- Sits inside a small wheel hub, between its two ball bearings, and passes the axle nut's clamp from one inner ring to the other.
- Axle: M4 bolt with a plain 4 mm shank.
- Bearings: 4 x 9 x 4 mm, inner rings 5.6 mm outside, flush with the ends of an 18 mm long nylon hub. Their shields turn with the outer rings, and lie 0.3 mm below the rings' faces.
- Between the bearings the hub's bore is 7.6 mm. Its shoulders are 9.9 mm apart.
- The hub turns at 2,600 rpm; this piece stands still with the axle.
- Load: with the nut at about 1 N m, some 1.25 kN of clamp.
- The wheel belongs to a combat robot, so shocks are normal.
- Six a year.

The clamp must go through the inner rings only. If it went through the nylon hub, the bearings would be squeezed sideways and the hub would creep. So the tube is 18 - 2 x 4 = 10 mm long, 0.1 mm more than the distance between the hub's shoulders.

The bore is 4.1 mm, to slide on the shank. The outside is 6 mm: it covers the inner ring's whole face and keeps 0.8 mm from the turning hub. It reaches 0.2 mm past the ring's edge, but the turning shield lies 0.3 mm back there, so the two don't rub.

It touches the ring between 4.1 and 5.6 mm, about 11 mm², so 1.25 kN gives 110 MPa. That is too much for nylon and easy for 7075-T6. The tube is turned from bar, which also gives the square ends that keep the bearings in line.

CAD program (CadQuery, mm):

```python
"""Front spacer."""

import cadquery as cq

FRONT_BEARING = dict(bore=4, inner=5.6, d=9, width=4)  # 684
WHEEL_HUB_L = 18


def make_ring(bore, d, length):
    return cq.Workplane("XY").circle(d / 2).circle(bore / 2).extrude(length)


def wheel_spacer(bearing):
    """Bore, diameter and length of the tube between a wheel's inner rings"""
    return bearing["bore"] + 0.1, bearing["bore"] + 2, WHEEL_HUB_L - 2 * bearing["width"]


result = make_ring(*wheel_spacer(FRONT_BEARING))
```
